A 7.5 kW motor running at 1,450 rpm drives the worm of a tablet press by a banded belt with three SPA ribs, 15 mm apart, and this pulley has to turn the worm's 140 mm pulley at 1,657 rpm. It sits against the shoulder of the motor's 38 x 80 mm shaft on a 10 x 8 x 50 mm key; key and belt are both centred 45 mm from that shoulder, and the floor is 151 mm below the shaft. The shoulder is 40 mm across, and the motor's fixed nose round it, 90 mm across, is flush with it. Torque is 49 N m and peaks at 1.5 times that, 74 N m, the air is dusty, and we need 40 a year.

The speeds fix the pitch diameter: 140 × 1,657 / 1,450 = 160 mm. At the rim that is 12.6 m/s, a moderate speed for grey iron, which also wears well under a belt. Forty a year suit sand casting.

The belt runs some way out from the shoulder, so the 72 mm hub reaches back 18 mm beyond the 50 mm wide rim. This makes it 68 mm long, and the whole key lies inside it. At the peak the key presses with 74 / 0.019 = 3.9 kN on 3 x 40 mm, or 32 MPa. An M8 set screw goes into the exposed end of the hub, where a key can reach it.

The hub stops 2 mm short of the shoulder, although the brief seats it there. The 1 mm chamfer of its bore opens to 40 mm, as wide as the shoulder, so a hub that reached it would find no seat, and its face would turn against the fixed nose with no gap. A collar narrow enough to clear the nose would be only 1 mm thick, too frail in grey iron. The pulley is instead lined up with the worm's by a straightedge and held by the set screw; the belt stays 45 mm from the shoulder.

A dish in the outer face leaves a 20 mm web and about 8 mm of iron under the grooves. It saves metal, and its sides are tapered so that the pattern draws. The casting has its riser on the hub, the thickest place. Bore and grooves are turned in one chucking, so the belt runs true.

The model, in build123d:

```python
"""Motor pulley. z runs along the shaft, away from the motor; the middle of the rim is z = 0, and the shaft's shoulder is z = -45."""

from math import radians, tan
from build123d import *

HERE = Location()
HUB_D = 72
HUB_GAP = 2  # from the shoulder and the motor's fixed nose to the hub
SET_SCREW_Z = 10  # from the shoulder
MOTOR_PULLEY = 160
PULLEY_X = 240
PULLEY_WIDTH = 50
PULLEY_WEB = 20
BELT_RIBS = (-15, 0, 15)
HUB_X, MOTOR_SHAFT_D = PULLEY_X - PULLEY_WIDTH / 2 - 20, 38
KEYS = {12: (4, 2.5, 1.8), 14: (5, 3, 2.3), 15: (5, 3, 2.3), 20: (6, 3.5, 2.8), 38: (10, 5, 3.3), 40: (12, 5, 3.3), 65: (18, 7, 4.4), 80: (22, 9, 5.4)}  # DIN 6885: width, depth in shaft, in hub
ADD = Mode.ADD
CUT = Mode.SUBTRACT
CENTRE = [(0, 0)]


def pull(sketch, start, end, axis="Z", mode=ADD, place=HERE):
    """Extrudes a sketch from start to end along an axis."""
    plane = {"X": Plane.YZ.offset(min(start, end)), "Y": Plane.XZ.offset(-max(start, end)), "Z": Plane.XY.offset(min(start, end))}[axis]
    seat = place * plane.location
    extrude(sketch.moved(seat).faces(), amount=abs(end - start), dir=Plane(seat).z_dir, mode=mode)


def discs(d, start, end, at=CENTRE, axis="Z", mode=ADD, place=HERE):
    with BuildSketch(mode=Mode.PRIVATE) as outline:
        with Locations(*at):
            Circle(d / 2)
    pull(outline.sketch, start, end, axis, mode, place)


def holes(d, start, end, at=CENTRE, axis="Z", place=HERE):
    discs(d, start, end, at, axis, CUT, place)


def pads(width, length, start, end, at=CENTRE, r=0, axis="Z", mode=ADD, place=HERE):
    with BuildSketch(mode=Mode.PRIVATE) as outline:
        with Locations(*at):
            RectangleRounded(width, length, r) if r else Rectangle(width, length)
    pull(outline.sketch, start, end, axis, mode, place)


def pockets(width, length, start, end, at=CENTRE, r=0, axis="Z", place=HERE):
    pads(width, length, start, end, at, r, axis, CUT, place)


def shape(points):
    """A closed outline; a third number rounds that corner."""
    flat = [p[:2] for p in points]
    clockwise = sum(a[0] * b[1] - a[1] * b[0] for a, b in zip(flat, flat[1:] + flat[:1])) < 0
    with BuildSketch(mode=Mode.PRIVATE) as outline:
        Polygon(*(flat[::-1] if clockwise else flat), align=None)
        for x, y, r in (p for p in points if len(p) == 3):
            fillet(outline.vertices().sort_by_distance((x, y, 0))[0], r)
    return outline.sketch


def turned(profile, mode=ADD, place=HERE, span=(0, 360)):
    """Revolves an outline of (radius, z) about z."""
    seat = place * Rot(0, 0, span[0]) * Plane.XZ.location
    revolve(shape(profile).moved(seat).faces(), Axis(place.position, Plane(place).z_dir), span[1] - span[0], mode=mode)


def shaft(start, steps, mode=ADD, place=HERE, lead=1):
    """A stepped round from (diameter, z of its end) steps, with a lead-in at both ends; a third number chamfers that step's own edges."""
    metal = 1 if mode == ADD else -1
    radii, profile, z = [step[0] / 2 for step in steps], [], start
    for k, (d, end, *edge) in enumerate(steps):
        low, high = (min(sum(edge), max(metal * (d / 2 - radii[n]), 0)) if 0 <= n < len(steps) else lead for n in (k - 1, k + 1))
        profile += [(d / 2 - metal * low, z), (d / 2, z + low), (d / 2, end - high), (d / 2 - metal * high, end)]
        z = end
    turned([(0, start), *dict.fromkeys((round(r, 6), round(h, 6)) for r, h in profile), (0, z)], mode, place)


def keyway(bore, start, end):
    width, _, depth = KEYS[bore]
    pockets(bore / 2 + depth, width, start, end, [((bore / 2 + depth) / 2, 0)])


def v_groove(pitch_d, middle, depth):
    """An SPA section, 11 wide at the pitch line, from the rim to a depth under that line."""
    slope, r = tan(radians(19)), pitch_d / 2
    return [(r + h, middle + side * (5.5 + h * slope)) for h, side in ((2.75, -1), (-depth, -1), (-depth, 1), (2.75, 1))]


def pulley_dish(pitch_d):
    """The cast hollow between a pulley's hub and rim."""
    hub, rim, web = HUB_D / 2 - 2, pitch_d / 2 - 20, PULLEY_WEB - PULLEY_WIDTH / 2
    turned([(hub - 2, PULLEY_WIDTH), (hub, web, 6), (rim, web, 6), (rim + 2, PULLEY_WIDTH)], CUT)


pitch_d = MOTOR_PULLEY
bore = MOTOR_SHAFT_D

rim, half, hub = pitch_d / 2 + 2.75, PULLEY_WIDTH / 2, HUB_X + HUB_GAP - PULLEY_X
with BuildPart() as pulley:
    grooves = [point for z in BELT_RIBS for point in v_groove(pitch_d, z, 11)]
    turned([(0, hub), (HUB_D / 2, hub), (HUB_D / 2, -half, 2), (rim, -half), *grooves, (rim, half), (0, half)])
    pulley_dish(pitch_d)
    shaft(hub, [(bore, half)], CUT)
    keyway(bore, hub, half)
    holes(8, 0, HUB_D / 2, [(0, hub - HUB_GAP + SET_SCREW_Z)], "Y")

result = pulley.part
```
